One finger at a toy robot's back starts and stops its clockwork with this lever, which blocks a star wheel.

Datum: the pivot, on the motor plate's inner face.
- Pivot pin: 3.5 mm. A coil spring round it, 5.5 mm across, presses the lever to the plate with about 21 N.
- Star: 9 points, radii 7.4 and 5 mm; axis 14.9 mm ahead and 3.9 mm up; 4.9 to 5.7 mm off the plate. Stopped, the flank to block runs from 10.5 mm ahead, 1.4 mm up, to 10.1 mm ahead, 1.8 mm down. It pushes with about 1 N and must not throw the lever out.
- Travel: 20°, up to run. Frame stops 7.9 to 9.1 mm behind have edges 2.5 mm below and 6.0 mm above.
- Back panel: 11.9 mm behind, with a slot 2.4 mm wide, from 3.1 mm below to 7.6 mm above. The panel goes on over the lever.
- 25 N at the handle.
- 20,000 a year.

Everything but the star lies against the plate, so this can be a flat stamping with one bent lug. Galvanised steel 1.2 mm thick passes the 2.4 mm slot with 0.6 mm on each side.

The arm is 5 mm wide, which fills the lower stop and gives 20° to the upper one. With 25 N at the tip, 14 mm beyond the stop, it sees 350 / 5 = 70 MPa.

The lug is 3 mm wide, with its outer face 10 mm from the pivot, and rises 6.9 mm, past the star's far side. It enters edge first like a wedge and stops 0.5 mm short of the star's root. Its face then lies square on the flank, and the thrust passes the pivot on the side that draws the lug further in.

The eye's 4 mm radius seats the spring. Outside the panel the handle widens to 7.5 mm for a finger, and still passes the slot.

CAD program (FreeCAD, mm):

```python
"""Stop lever."""

import math

import FreeCAD as App
import Part
from FreeCAD import Vector


def sin(angle):
    return math.sin(math.radians(angle))


def cos(angle):
    return math.cos(math.radians(angle))


def polar(radius, angle, centre=(0, 0)):
    return centre[0] + radius * cos(angle), centre[1] + radius * sin(angle)


SLOT_PLAY = 0.1  # of the pin in the pivot hole, on the diameter
TORSO_BACK = 23.5
MODULE = 0.5
SHIFT = 0.4
MAIN_TEETH, CRANK_TEETH, SECOND_TEETH, PINION_TEETH = 60, 12, 50, 10
WHEEL_T = 0.8
CRANK_AT = (0, 30)
CRANK_LINE = 0
SECOND_LINE = 90
ESCAPE_LINE = 5
ARBOR_AT = polar(-MODULE * ((MAIN_TEETH + CRANK_TEETH) / 2 + SHIFT), CRANK_LINE, CRANK_AT)
SECOND_AT = polar(MODULE * ((MAIN_TEETH + PINION_TEETH) / 2 + SHIFT), SECOND_LINE, ARBOR_AT)
ESCAPE_AT = polar(MODULE * (SECOND_TEETH + PINION_TEETH) / 2, ESCAPE_LINE, SECOND_AT)
FRAME_X = 9
PINION_L = 4.5
BOSS_LIP = 0.4
SECOND_X = -FRAME_X + 2 * BOSS_LIP
ESCAPE_X = SECOND_X - BOSS_LIP + PINION_L
STAR_POINTS = 9
STAR_TIP_R = 7.4
STAR_ROOT_R = 5
LEVER_T = 1.2
LEVER_W = 5
LEVER_EYE_R = 4
STOP_ANGLE, STOP_ARM, STOP_LUG_W = -30, 10, 3
STOP_GAP, STOP_DRAW = 0.5, 2.8  # along the star's flank, from its root to the lug's edge and to the line of the lever's pivot
STOP_ROOT = polar(STAR_ROOT_R, STOP_ANGLE, ESCAPE_AT)
STOP_TIP = polar(STAR_TIP_R, STOP_ANGLE - 180 / STAR_POINTS, ESCAPE_AT)
STOP_FLANK = math.degrees(math.atan2(STOP_TIP[1] - STOP_ROOT[1], STOP_TIP[0] - STOP_ROOT[0]))
LEVER_AT = polar(math.hypot(STOP_ARM, STOP_DRAW - STOP_GAP), STOP_FLANK + 90, polar(STOP_DRAW, STOP_FLANK, STOP_ROOT))
PADDLE_L = 6.5
PADDLE_H = 7.5
PADDLE_OUT = 3.5
LEVER_PIVOT_D = 3.5


def rounded(corners, t):
    """A plate from (x, y, radius) corners; a corner without a radius stays sharp."""
    points = [Vector(corner[0], corner[1], 0) for corner in corners]
    shape = Part.Face(Part.makePolygon(points + points[:1])).extrude(Vector(0, 0, t))
    for x, y, *radius in corners:
        if radius and radius[0]:
            middle = Vector(x, y, t / 2)
            edges = [e for e in shape.Edges if e.CenterOfMass.distanceToPoint(middle) < 1e-4]
            shape = shape.makeFillet(radius[0], edges)
    return shape


def bent_arm(root, top):
    """The arm along x from the pivot, with the lug bent up at its end."""
    t, side = LEVER_T, STOP_GAP - STOP_DRAW

    def at(x, z):
        return Vector(x, side, z)

    def on_bend(radius):
        return at(root + radius * sin(45), 2 * t - radius * cos(45))

    outline = Part.Wire([
        Part.makeLine(at(0, 0), at(root, 0)),
        Part.Arc(at(root, 0), on_bend(2 * t), at(STOP_ARM, 2 * t)).toShape(),
        Part.makeLine(at(STOP_ARM, 2 * t), at(STOP_ARM, top)),
        Part.makeLine(at(STOP_ARM, top), at(STOP_ARM - t, top)),
        Part.makeLine(at(STOP_ARM - t, top), at(STOP_ARM - t, 2 * t)),
        Part.Arc(at(STOP_ARM - t, 2 * t), on_bend(t), at(root, t)).toShape(),
        Part.makeLine(at(root, t), at(0, t)),
        Part.makeLine(at(0, t), at(0, 0)),
    ])
    shape = Part.Face(outline).extrude(Vector(0, STOP_LUG_W, 0))
    corners = [e for e in shape.Edges if e.CenterOfMass.z > top - 0.01 and e.Length < STOP_LUG_W / 2]
    return shape.makeFillet(t / 2, corners)


def make_stop_lever():
    """Up, the motor runs. Down, the lug goes edge first into a gap of the star, like a wedge, and its face meets the flank
    squarely; the thrust passes inside the pivot, so the star's push draws the lug in.

    The origin is the pivot, on the plate's inner face: x points back, y up and z off the plate. TORSO_BACK, STOP_ROOT,
    STOP_TIP and the places that end in _AT are measured from the robot's hip axis instead, back and up."""
    tip = TORSO_BACK + PADDLE_OUT + PADDLE_L - LEVER_AT[0]
    heading = STOP_FLANK - 90
    root = STOP_ARM - 2 * LEVER_T
    eye = Part.makeCylinder(LEVER_EYE_R, LEVER_T)
    low, paddle = -LEVER_W / 2, PADDLE_H / 2.5
    handle = rounded([(0, low), (tip, low, paddle), (tip, low + PADDLE_H, paddle), (tip - PADDLE_L + 1, low + PADDLE_H, 2), (tip - PADDLE_L - 1, -low, 1), (0, -low)], LEVER_T)
    arm = bent_arm(root, FRAME_X + ESCAPE_X + 2.5 * WHEEL_T)
    arm.rotate(Vector(0, 0, 0), Vector(0, 0, 1), heading)
    pivot = Part.makeCylinder(LEVER_PIVOT_D / 2 + SLOT_PLAY / 2, LEVER_T + 2, Vector(0, 0, -1))
    return eye.multiFuse([handle, arm]).cut(pivot).removeSplitter()


result = make_stop_lever()
Part.show(result)
```
